- Carries the pull from a folding lifting eye down to a pin inside a plate clamp.
- Datum: that pin's centre, 9.8 mm in diameter. Two links stand beside the fork there, 15 mm apart inside, their ends reaching 8.75 mm round the pin.
- Side plates: inner faces 26 mm apart, each with an upright groove 6.5 mm wide in which an end of the datum's pin slides.
- Stops: 16 mm round bars at 28 mm each side, 3 mm below the datum with the jaw shut. On 15 mm plate the datum sinks 14.5 mm, and 20 degrees of swing each way must remain.
- Eye: a tongue 10 mm wide on an 8 mm pin, 40.5 mm up, lying along the plates. The eye's shoulders are 10.5 mm above that pin and fold past. A 4 mm spring pin, 16 mm left of the middle, runs through fork and pin from the front and keeps the pin in.
- Loads: 7.85 kN straight up, or 3.9 kN sideways at the hook, 108 mm up.
- 3,000 yearly, outdoors.

The sideways pull governs. It pries the two ears apart round the eye's tongue, so the head is 52 mm wide and 19 mm thick, with a 10.5 mm slot. With a crown only 9 mm above the eye's pin, I estimate 950 MPa in the ears, and some 1,430 MPa in the 1.5-fold overload that lifting gear must stand. Even 42CrMo4 at 38 HRC yields near 1,050 MPa, so the ears would stay bent. The crown therefore rises 10.2 mm above that pin, milled to that radius about it: the eye's shoulder lands on an ear, some 23 mm out, at about 1 degree of tilt, while the tongue would pry only from 1.6 degrees. I reckon about 600 MPa, or 900 MPa in the overload, which still needs that steel. A straight lift puts only about 42 MPa beside the lower bore.

The shank is 14 mm thick, to pass between the links, and 24 mm wide, which leaves about 25 degrees of swing on 15 mm plate. Just above the links' ends a 25 mm thick collar runs with 0.5 mm each side between the plates and bears on one under a pull across them. A tail reaches 20 mm below the pin and bears on the far link.

The top is rounded so that the eye's shoulders pass, 0.3 mm clear. The shape suits a drop forging, with slot, bores and crown machined.

The model, in FreeCAD:

```python
"""Fork."""

from math import radians, sin, tan
import FreeCAD as App
import Part
from FreeCAD import Vector

DRAFT, EDGE_R = 5, 1.5  # of the forgings
GAP = 26
PIN_D = 10
FORK_T = 14
HINGE_D = 8
FORK_HEAD_T, CROWN_R = 19, 10.2  # under a side pull the eye's shoulder lands on the crown before the tongue pries the ears apart
FORK_HEAD, FORK_SHANK = 52, 24
HINGE_UP, KEEPER_X, SLOT_W, SLOT_FOOT = 40.5, -16, 10.5, 25
FORK_TOP = HINGE_UP + CROWN_R
FLARE_FROM, FLARE_TO, FLARE_R = 23.5, 45, 8
COLLAR_FROM, COLLAR_TO, COLLAR_T, COLLAR_R = 10.5, 19, GAP - 1, 2  # under a side pull it bears on a plate, each side of the groove
FORK_TAIL = 20  # and the tail bears on the far link, a long way off, so that the fork still slides
FORK_PIN = (4, 18, 0.8)


def outline(corners, inset=0):
    """A closed wire through counterclockwise corners (x, y, radius), moved inward by the inset."""
    points = [Vector(x, y, 0) for x, y, _ in corners]
    bends = []
    for i, (_, _, radius) in enumerate(corners):
        corner = points[i]
        back = (points[i - 1] - corner).normalize()
        ahead = (points[(i + 1) % len(points)] - corner).normalize()
        half = back.getAngle(ahead) / 2
        inward = (back + ahead).normalize()
        bend = 1 if ahead.cross(back).z > 0 else -1  # -1 at a hollow corner
        corner = corner + inward * (bend * inset / sin(half))
        radius = radius - bend * inset
        start = corner + back * (radius / tan(half))
        end = corner + ahead * (radius / tan(half))
        middle = corner + inward * (radius / sin(half) - radius)
        bends.append((start, middle, end))
    edges = []
    for i, (start, middle, end) in enumerate(bends):
        if (end - start).Length > 1e-6:
            edges.append(Part.Arc(start, middle, end).toShape())
        following = bends[(i + 1) % len(bends)][0]
        if (following - end).Length > 1e-6:
            edges.append(Part.LineSegment(end, following).toShape())
    return Part.Wire(edges)


def drafted(corners, height, angle=DRAFT):
    foot = outline(corners)
    top = outline(corners, height * tan(radians(angle))).translated(Vector(0, 0, height))
    return Part.makeLoft([foot, top], True, True)


def across(corners):
    """A prism along X, through corners (y, z, radius)."""
    wire = outline(corners)
    wire.Placement = App.Placement(Vector(-FORK_HEAD, 0, 0), App.Rotation(Vector(1, 1, 1), 120))
    return Part.Face(wire).extrude(Vector(2 * FORK_HEAD, 0, 0))


def fork_forging():
    """The half in front of the parting, with its crown milled round the hinge pin."""
    side = [(FORK_SHANK / 2, -FORK_TAIL, FORK_SHANK / 2 - 0.1), (FORK_SHANK / 2, FLARE_FROM, FLARE_R), (FORK_HEAD / 2, FLARE_TO, FLARE_R),
            (FORK_HEAD / 2, FORK_TOP + 0.5, 2.5)]
    face, head, collar, lean = FORK_T / 2, FORK_HEAD_T / 2, COLLAR_T / 2, tan(radians(DRAFT))
    low, high, inset = -FORK_TAIL - 1, FORK_TOP + 1, (collar - face) * lean
    faces = [(low, 0, 0), (high, 0, 0), (high, head, 0), (COLLAR_TO, head, EDGE_R), (COLLAR_TO - (collar - head) * lean, collar, EDGE_R),
             (COLLAR_FROM + inset, collar, COLLAR_R), (COLLAR_FROM, face, COLLAR_R), (low, face, 0)]
    crown = [(FORK_TOP, 0, 0), (high, 0, 0), (high, collar, 0), (HINGE_UP - 1, collar, 0), (HINGE_UP - 1, CROWN_R, 0), (FORK_TOP, CROWN_R, CROWN_R)]
    forging = drafted(side + [(-x, y, r) for x, y, r in reversed(side)], collar + 1).common(across(faces))
    # the rim of the front face, which is one tangent loop
    rim = [edge for edge in forging.Edges
           if edge.CenterOfMass.z > face - 1 and abs(edge.CenterOfMass.x) > 1]
    return forging.makeFillet(EDGE_R, rim).cut(across(crown))


slot_side, slot_bend = SLOT_W / 2, SLOT_FOOT + SLOT_W / 2
slot_arc = Part.Arc(Vector(-slot_side, slot_bend, -FORK_T), Vector(0, SLOT_FOOT, -FORK_T), Vector(slot_side, slot_bend, -FORK_T))
slot_sides = Part.makePolygon([
    Vector(slot_side, slot_bend, -FORK_T),
    Vector(slot_side, FORK_TOP + 5, -FORK_T),
    Vector(-slot_side, FORK_TOP + 5, -FORK_T),
    Vector(-slot_side, slot_bend, -FORK_T),
])
slot = Part.Face(Part.Wire([slot_arc.toShape()] + slot_sides.Edges)).extrude(Vector(0, 0, 2 * FORK_T))
pin_hole = Part.makeCylinder(PIN_D / 2, 2 * FORK_T, Vector(0, 0, -FORK_T))
keeper_hole = Part.makeCylinder(FORK_PIN[0] / 2, 2 * FORK_T, Vector(KEEPER_X, HINGE_UP, -FORK_T))
hinge_hole = Part.makeCylinder(HINGE_D / 2, 2 * FORK_HEAD, Vector(-FORK_HEAD, HINGE_UP, 0), Vector(1, 0, 0))

front = fork_forging()
result = (
    front.fuse(front.mirror(Vector(0, 0, 0), Vector(0, 0, 1)))
    .removeSplitter()
    .cut(slot)
    .cut(pin_hole)
    .cut(keeper_hole)
    .cut(hinge_hole)
)
Part.show(result)
```
